- Soft wiper on the brush roller of a robot vacuum. It beats dust out of carpet and sweeps hard floors.
- Datum: the roller's axis and the middle of its length.
- Held in a dovetail groove, 148.6 mm long: 4.46 mm wide at its floor, R11.8, and 3.06 mm at its neck, from R13.4. From the middle to each end the groove twists by 72 degrees, as a V.
- Sweeps R20. The floor lies 19.2 mm from the axis, and a comb dips 0.8 mm into the sweep.
- The roller works in a mouth 152 mm wide, 12.7 to 14.7 mm below the axis. The mouth's front edge is 16.2 mm ahead of the axis, and its front corners have a 9 mm radius.
- 1,100 rpm; grit, hair and damp dust.
- Worn ones are replaced by the owner.
- Yearly need: 400,000.

The blade reaches 0.8 mm past the floor. To lose that height, the 5.8 mm above its foot bend aside by almost 3 mm at every turn, so it must be soft and tough. I mould it from TPE, already twisted, so it lies in the V-shaped groove without strain. The parting follows the twist along the blade's middle.

Its foot fills the dovetail with 0.03 mm of play on each face. Being soft, it can be rolled into the groove and out again by hand, and the V keeps it from sliding along.

Above the foot the blade tapers from 1.53 mm at R14.2 to 1 mm at R20. The root stands up to the carpet while the tip gives way.

The ends are cut off at a slant. At the height of the mouth a full blade would reach 15.4 mm ahead of the axis, where the rounded corners already stand in its way. The slant starts 7 mm from each end and takes off 3.5 mm.

CAD program (CadQuery, mm):

```python
"""Roller blade."""

import cadquery as cq

ROLLER_R = 20
ROLLER_HALF = 74.3
ROLLER_TWIST = 72
DOVETAIL, DOVETAIL_W = (11.8, 12.6, 13.4, 14.2), (4.4, 3)  # foot of blades and bristle strips: its radii, and its width at root and neck
VANE_W = (1.6, 1)  # width of the vane at root and tip


def section():
    """The section of a vane along +x, with its dovetail foot."""
    (floor, heel, neck, top), (wide, narrow), (root, tip) = DOVETAIL, DOVETAIL_W, VANE_W
    vane_at_top = root + (tip - root) * (top - neck) / (ROLLER_R - neck)
    flank = [
        (floor, wide / 2),
        (heel, wide / 2),
        (neck, narrow / 2),
        (top, narrow / 2),
        (top, vane_at_top / 2),
        (ROLLER_R, tip / 2),
    ]
    return cq.Workplane("XY").polyline([(r, -half) for r, half in flank] + flank[::-1]).close()


def vee(section):
    """A section twisted from the roller's middle to both ends, the same way round, so that it meets in a V."""
    return section.twistExtrude(ROLLER_HALF, ROLLER_TWIST).mirror("XY", union=True)


half = ROLLER_HALF
blade = vee(section())
for s in (1, -1):
    bevel = (
        cq.Workplane("XZ")
        .polyline([(ROLLER_R + 0.5, s * (half - 8)), (ROLLER_R - 4, s * (half + 1)), (ROLLER_R + 0.5, s * (half + 1))])
        .close()
        .revolve(360, (0, 0, 0), (0, 1, 0))
    )
    blade = blade.cut(bevel)

result = blade
```
